- Removable ballast for an underwater vehicle: fitted for the sea, taken off for lakes. 40 a year.
- It must weigh about 0.46 kg in sea water. A partner of equal weight hangs on the other side.
- Datum: hull axis for y (port) and z (up); x forward from the vehicle's balance point. Sizes in mm.
- It lies against the port side of a keel rail, at y 10. The rail's underside is at z −86, and nothing may hang below it.
- The hull above has radius 73.5.
- Two M5 screws at x ±40, z −80 enter from the port side, pass the rail and thread into the partner.
- Its weight should act at x 0.
- Weed drifts past from ahead.

Between the hull and the rail's underside there is little height, so the weight has to be dense and flat. Stainless 316 also survives the sea when its paint is scratched.

A bar 40 × 12 fits: it spans z −74 to −86, clear of the hull and flush with the rail. At a mean length of 140, less the screw holes, it has 65.3 cm³. At 8.0 g/cm³ less 1.025 for the water, that is 0.455 kg submerged.

Sawing stock bar to length is all the shaping needed. The front end is cut at 45°, longest against the rail, so weed slides outward. The back end is square. The centre of gravity stays within 0.5 mm of x 0.

Two plain 5.5 holes run through the 40 mm width. The threads are all in the partner, so two screws release both weights.

The model, in CadQuery:

```python
"""Port sea weight. X runs forward from the vehicle's rear end, so the balance point, the brief's x 0, is at 1170."""

from math import radians, tan
import cadquery as cq

CLEAR = {2: 2.4, 3: 3.4, 4: 4.5, 5: 5.5}  # clearance holes
KEEL_W = 20
STRAP_BOLT_Z = -80
KEEL_BAR = (40, 12)  # this weight and its partner are cut from it, and lie within the rail's height
SEA_X = 1170
SEA_L = 140
SEA_SWEEP = 45
SEA_HOLES = 80

SEA_SCREW_XS = [SEA_X + side * SEA_HOLES / 2 for side in (-1, 1)]


def sea_bar(side):
    """On the rail's port (1) or starboard (-1) flank, with its fore end swept to shed weed."""
    width, height = KEEL_BAR
    aft, fore, sweep_back = SEA_X - SEA_L / 2, SEA_X + SEA_L / 2, width / 2 * tan(radians(SEA_SWEEP))
    inner, outer = side * KEEL_W / 2, side * (KEEL_W / 2 + width)
    return (
        cq.Workplane("XY", origin=(0, 0, STRAP_BOLT_Z))
        .polyline([(aft, inner), (fore + sweep_back, inner), (fore - sweep_back, outer), (aft, outer)])
        .close()
        .extrude(height / 2, both=True)
    )


screw_holes = (
    cq.Workplane("XZ", origin=(0, KEEL_W / 2, STRAP_BOLT_Z))
    .pushPoints([(x, 0) for x in SEA_SCREW_XS])
    .circle(CLEAR[5] / 2)
    .extrude(-KEEL_BAR[0])
)

weight = sea_bar(1).cut(screw_holes)

result = weight
```
